- Carries the wiping pile of a robot vacuum's mop and is pulled off for washing.
- Datum: centre line x = 0; front edge of the mop plate y = 0, with y toward the tail.
- Mop plate: a bar 241 mm wide to y = 25, then a tongue 121 wide to y = 92.
- Tapes sewn to the upper side, 16 mm wide: one 234 long across the bar, centred at y = 13.3; four 38 long, from y = 25.2 to 63.2, at x = ±22.5 and ±48.5.
- Pile: sewn underneath, stopping 3 mm short all round for an overlocked hem.
- Rollers beside the tongue, at the cloth's height: x = ±75 to ±91, y = 37 to 59.
- Loads: 0.3 N of drag; peeling by hand from the bar's ends; machine washing.
- 50,000 a year, plus spares.

A wide wipe and free rollers lead to a T. The bar is 242 mm wide and 22 deep, and covers nearly the robot's whole width. The tongue is 118 mm wide, which leaves at least 10 mm to each roller, and runs back to y = 87, just short of the plate's end. All five tapes lie inside this outline.

The backing is 1 mm fabric, cut flat on a steel-rule die, which costs little and changes easily.

The inner corners have a 20 mm radius. A sharp corner would tear first when the cloth is peeled from the bar's ends, and an overlock machine couldn't follow it. The tongue's rear corners have 35 mm, so they don't catch and fold under when the robot turns. The bar's corners have only 2 mm, to keep its width.

The part in FreeCAD (millimetres):

```python
"""Cloth backing. Here y = 0 is the robot's middle; the mop plate's front edge, the brief's datum, lies at y = 40.3."""

import FreeCAD as App
import Part
from FreeCAD import Vector

CLOTH_W = 242
CLOTH_FRONT = 44
CLOTH_BAR = 22
CLOTH_TONGUE = 118
CLOTH_END = 127.5
CLOTH_CORNER = 35
CLOTH_NECK = 20
BACKING_T = 1


def span(x0, x1, y0, y1):
    return Part.makeBox(x1 - x0, y1 - y0, BACKING_T, Vector(x0, y0, 0))


def upright_edges(shape, x, y):
    """The upright edges at (-x, y) and (x, y)."""
    return [e for e in shape.Edges
            if abs(abs(e.CenterOfMass.x) - x) + abs(e.CenterOfMass.y - y) < 0.01]


def make_cloth_backing():
    bar, half = CLOTH_FRONT + CLOTH_BAR, CLOTH_TONGUE / 2
    backing = span(-CLOTH_W / 2, CLOTH_W / 2, CLOTH_FRONT, bar)
    backing = backing.fuse(span(-half, half, CLOTH_FRONT, CLOTH_END)).removeSplitter()
    ends = upright_edges(backing, CLOTH_W / 2, CLOTH_FRONT) + upright_edges(backing, CLOTH_W / 2, bar)
    backing = backing.makeFillet(2, ends)
    backing = backing.makeFillet(CLOTH_CORNER, upright_edges(backing, half, CLOTH_END))
    backing = backing.makeFillet(CLOTH_NECK, upright_edges(backing, half, bar))
    return backing


result = make_cloth_backing()
Part.show(result)
```
